One part must turn the stroke of an air piston, 12 up, into 12 outward on three jaws at 30°, 150° and 270°, and draw them back. Heights are from the floor the jaws slide on, jaws shut.

- Jaws: each inner end has a T-slot at 45°, falling outward, 6 thick and 26 wide. Under it are two hooks, 5 thick and 13 apart, whose upper faces cross the floor 30.5 from the axis and end at height 16.
- Bush, 30 bore, from −14 to −8, with an O-ring above it.
- Piston seat at −32: an M10 bolt reaching 14 in, and a 3 mm dowel, 11.8 off the axis at 270°.
- Pocket floor at −3, cover at 23.

It is lowered in from above with the jaws 17 out; their mouths then reach 34.5 from the axis. Force: 5.5 kN up, 5.0 kN down. Greased. 600 a year.

Sliding ramps under load want a hard skin, so this is 16MnCr5: turned with its rod, milled to three arms, case-hardened and ground. The rod is hard chromed for its seal and runs 0.04 mm free in the bush.

The head is 12 high. Shut, it lies from −2 to 10; open, from 10 to 22, which leaves 1 mm to pocket and cover. The hooks end at 16, so half the rib still pulls when the jaws are open.

Each arm ends in a slanted T-rib, 24 wide and 5.94 thick, on an 11 mm web. That leaves 1 mm at the sides of the slot and under the hooks, where the grinding wheel runs out. A relief at the top of the rod does the same there.

The arms reach 33.5 and end in upright toes with lead-ins, so they drop into the mouths with 1 mm to spare. An M6 thread on top takes a lifting screw.

The model, in build123d:

```python
"""Wedge. Three slanted T-ribs on the piston rod; z = 0 is the head's underside"""

from math import cos, radians, sin, tan
from build123d import *

JAW_ANGLES = (270, 30, 150)
PIN_ANGLE = JAW_ANGLES[0]  # the piston's dowel
WEDGE_ANGLE = 45  # ramps to the axis
ROD_D = 30
RAMP_PLAY = 0.06  # rib in its jaw
ROD_PLAY = 0.07  # rod in its bush and in the piston; 0.04 is left by the chrome
EDGE = 0.5  # chamfers and lead-ins
BREAK = 0.3  # small chamfers, mouths of holes
LEAD_L, LEAD_ANGLE = 1.5, 20  # lead-in for seals
M6 = (6, 1, 5)
M10 = (10, 1.5, 8.5)
DRILL_POINT = 140
REAM_STOCK, REAM_ROOM = 0.2, 1  # a reamed hole is drilled this much smaller and deeper
BODY_H = 70
LIP_T = 9
SLOT_H = 15
LIP_Z = BODY_H - LIP_T
FLOOR_Z = LIP_Z - SLOT_H
BASE_T = 10
SPIGOT_H = 5
PISTON_T = 13
HUB_H = 1
PISTON_H = PISTON_T + 2 * HUB_H
ROD_SEAT_DEPTH = 6  # H7 and left bare; 4 of it centre the piston
BOLT_TAPPED = 17
BOLT_DRILLED = 21
ROD_PIN_D = 3
ROD_PIN_R = 11.8
ROD_PIN_IN = 5.5
ARM_R, WEDGE_H, ROD_L = 33.5, 12, 30  # each rib ends in an upright toe, which drops into the mouth of its jaw
RIB_W, RIB_T, WEB_W, ARM_FILLET = 24, 6, 11, 10
RIB_CORNER, RIB_LEAD_ANGLE = 2, 30  # lead-ins: at the toe's sides, and onto the pushing ramp
HOOK_GAP = 6  # groove under each side of a rib; the T-slot cutter leaves square roots
HOOK_R = 30.5  # where the pulling ramp crosses the slot floor, jaws closed; half the rib still pulls when they are open
ROD_RELIEF_W, ROD_RELIEF_D = 2, 29.4  # run-out for the grinding wheel
LIFT_TAPPED, LIFT_DRILLED = 9, 12  # M6 in the top, to lower the wedge by and to hold it down
JAW_Z = BASE_T + FLOOR_Z
PISTON_Z = BASE_T + SPIGOT_H
ROD_END_Z = PISTON_Z + PISTON_H - ROD_SEAT_DEPTH
WEDGE_Z = ROD_END_Z + ROD_L
DOWN = (Align.CENTER, Align.CENTER, Align.MAX)
OUTWARD = (Align.MIN, Align.CENTER)
ABOVE = (Align.CENTER, Align.MIN)
BELOW = (Align.CENTER, Align.MAX)
LEAD_R = LEAD_L * tan(radians(LEAD_ANGLE))
RAMP = radians(WEDGE_ANGLE)
RIB_LEAD_Z = JAW_Z - WEDGE_Z + (HOOK_R - ARM_R) / tan(RAMP) + RIB_T / sin(RAMP) - EDGE  # on the toe, where the lead-in starts


def polar(r, angle, across=0):
    """The point r out along a direction, and across to its left."""
    a = radians(angle)
    return r * cos(a) - across * sin(a), r * sin(a) + across * cos(a)


def turned(angles):
    """One place for each direction about the axis."""
    return Locations(*[Rot(0, 0, a) for a in angles])


def point_length(d, point=DRILL_POINT):
    return d / 2 / tan(radians(point / 2))


def mouth(d):
    """Chamfers the mouth of a hole at the current places."""
    Cone(d / 2, d / 2 + BREAK, BREAK, align=DOWN, mode=Mode.SUBTRACT)


def drilled(d, depth, point=DRILL_POINT):
    """A blind hole with its drill point at the current places."""
    Cylinder(d / 2, depth, align=DOWN, mode=Mode.SUBTRACT)
    with Locations((0, 0, -depth)):
        Cone(0, d / 2, point_length(d, point), align=DOWN, mode=Mode.SUBTRACT)


def tapped(thread, depth, drill_depth, point=DRILL_POINT):
    """A blind tapped hole at the current places."""
    major, _, core = thread
    drilled(core, drill_depth, point)
    Cylinder(major / 2, depth, align=DOWN, mode=Mode.SUBTRACT)
    mouth(major)


def dowel_hole(d, depth):
    """A blind reamed hole at the current places."""
    drilled(d - REAM_STOCK, depth + REAM_ROOM)
    Cylinder(d / 2, depth, align=DOWN, mode=Mode.SUBTRACT)
    mouth(d)


def ramp_plane(x, z, angle=0):
    """Square to a ramp, with y = 0 on the pulling face and +y toward the pushing face."""
    return Plane(origin=(*polar(x, angle), z), x_dir=(*polar(0, angle, 1), 0), z_dir=(*polar(sin(RAMP), angle), -cos(RAMP)))


rod = (ROD_D - ROD_PLAY) / 2
with BuildPart() as wedge:
    # Three arms
    with BuildSketch() as arms:
        with turned(JAW_ANGLES):
            Rectangle(ARM_R, RIB_W, align=OUTWARD)
        chamfer(arms.vertices().sort_by_distance((0, 0, 0))[-6:], RIB_CORNER)
        fillet(arms.vertices().sort_by_distance((0, 0, 0))[:3], ARM_FILLET)
    extrude(amount=WEDGE_H)

    # On each the pushing ramp with its lead-in, and under it two grooves whose upper faces pull
    for angle in JAW_ANGLES:
        with BuildSketch(ramp_plane(HOOK_R, JAW_Z - WEDGE_Z, angle)):
            with Locations((0, RIB_T - RAMP_PLAY / 2)):
                Rectangle(2 * RIB_W, RIB_W, align=ABOVE)
            with Locations((0, RAMP_PLAY / 2)), GridLocations(WEB_W + RIB_W, 0, 2, 1):
                Rectangle(RIB_W, HOOK_GAP, align=BELOW)
        extrude(amount=ARM_R, both=True, mode=Mode.SUBTRACT)
        with BuildSketch(Plane.XZ.rotated((0, 0, angle))), Locations((ARM_R, RIB_LEAD_Z)):
            Rectangle(RIB_T, RIB_T, rotation=RIB_LEAD_ANGLE, align=Align.MIN)
        extrude(amount=RIB_W / 2, both=True, mode=Mode.SUBTRACT)

    # Rod, with a lead-in for its seal
    with BuildSketch(Plane.XZ):
        Polygon((0, -ROD_L), (rod - LEAD_R, -ROD_L), (rod, LEAD_L - ROD_L), (rod, -ROD_RELIEF_W),
                (ROD_RELIEF_D / 2, -ROD_RELIEF_W), (ROD_RELIEF_D / 2, 0), (0, 0), align=None)
    revolve(axis=Axis.Z)
    with Locations((0, 0, WEDGE_H)):
        tapped(M6, LIFT_TAPPED, LIFT_DRILLED)
    with Locations(Plane((0, 0, -ROD_L), z_dir=(0, 0, -1))):
        tapped(M10, BOLT_TAPPED, BOLT_DRILLED)
    with Locations(Plane((*polar(ROD_PIN_R, PIN_ANGLE), -ROD_L), z_dir=(0, 0, -1))):
        dowel_hole(ROD_PIN_D, ROD_PIN_IN)

result = wedge.part
```
